A spraying drone's rear cross channel ends against a side rail, and a folding arm's fork is screwed on from the rail's far side. This part closes the channel's end and takes the fork's screws.

- Datum: the inside corner of the channel's front wall and floor; y to the tail, z up.
- Channel: 5052 sheet, 2.5 mm, 71 mm wide inside, walls 57.5 mm above the floor, inside bends R3. It stops 4 mm short of the rail's inner face.
- Four M6 screws come through the rail and reach 11 mm past its inner face, at (y, z) 8.0, 16.3; 18.5, 48.6; 44.2, 4.5; and 54.7, 36.9.
- A cable bush for a 24 mm hole sits at 31.4, 26.6.
- At peak thrust the lowest screw pulls with about 2.3 kN.
- Fertiliser and daily washing.
- 1,200 a year.

The screws arrive from outside, and nuts inside the channel would be hard to hold, so the part itself carries the threads. I make it from 8 mm plate: an M6 screw then has 8 mm of thread for its 2.3 kN.

5052 matches the channel and welds well. A laser cuts the outline and the 24 mm cable hole, and the four holes are tapped after welding, so that heat can't move them.

The plate is 70.8 mm wide, which leaves 0.1 mm to each wall, and 57.5 mm high, level with the channel's edges. Its lower corners have R3 to lie in the bends. Half its thickness stands inside the channel and half outside. That fills the 4 mm up to the rail and leaves a step for the weld.

The lowest screw hole has only 1.5 mm of metal below it. The channel's floor backs it over half the plate's thickness.

The model, in OpenSCAD:

```openscad
// Rear end plate, drawn flat. x here is the brief's y plus 238.5, y is the brief's z less 27.5, and z runs through the thickness.

$fn = 96;

RAIL_SLOPE = 11;
RAIL_H = 60;
RAIL_END = 312;
RAIL_TOP = RAIL_H / 2;
SHEET = 2.5;
TRAY_START = 236;
END_PLATE = 8;
HINGE_Y = 267;
HINGE_LEAN = 7;
FORK_SCREWS = [for (v = [-16, 22], w = [-17, 17]) [v, w]];
FORK_SCREW_D = 6;
WINDOW_V = 3;
WINDOW_D = 24;

gap = SHEET + 0.1;
eps = 0.01;

// Places its children on the fork, which leans in the frame.
module in_frame() {
    translate([HINGE_Y, 0])
        rotate(-(RAIL_SLOPE + HINGE_LEAN))
            children();
}

// A flat polygon; the third number in a point rounds that corner.
module end_plate_outline() {
    y0 = TRAY_START + gap;
    y1 = RAIL_END - gap;
    z0 = SHEET - RAIL_TOP;

    hull()
        for (p = [[y0, z0, 3], [y1, z0, 3], [y1, RAIL_TOP, 1], [y0, RAIL_TOP, 1]])
            translate([p[0] + (p[0] == y0 ? p[2] : -p[2]),
                       p[1] + (p[1] == z0 ? p[2] : -p[2])])
                circle(r = p[2]);
}

// A fork's screws, and its cable way.
module corner_holes() {
    in_frame() {
        for (p = FORK_SCREWS)
            translate(p)
                circle(d = FORK_SCREW_D);
        translate([WINDOW_V, 0])
            circle(d = WINDOW_D);
    }
}

difference() {
    linear_extrude(END_PLATE)
        end_plate_outline();
    translate([0, 0, -eps])
        linear_extrude(END_PLATE + 2 * eps)
            corner_holes();
}
```
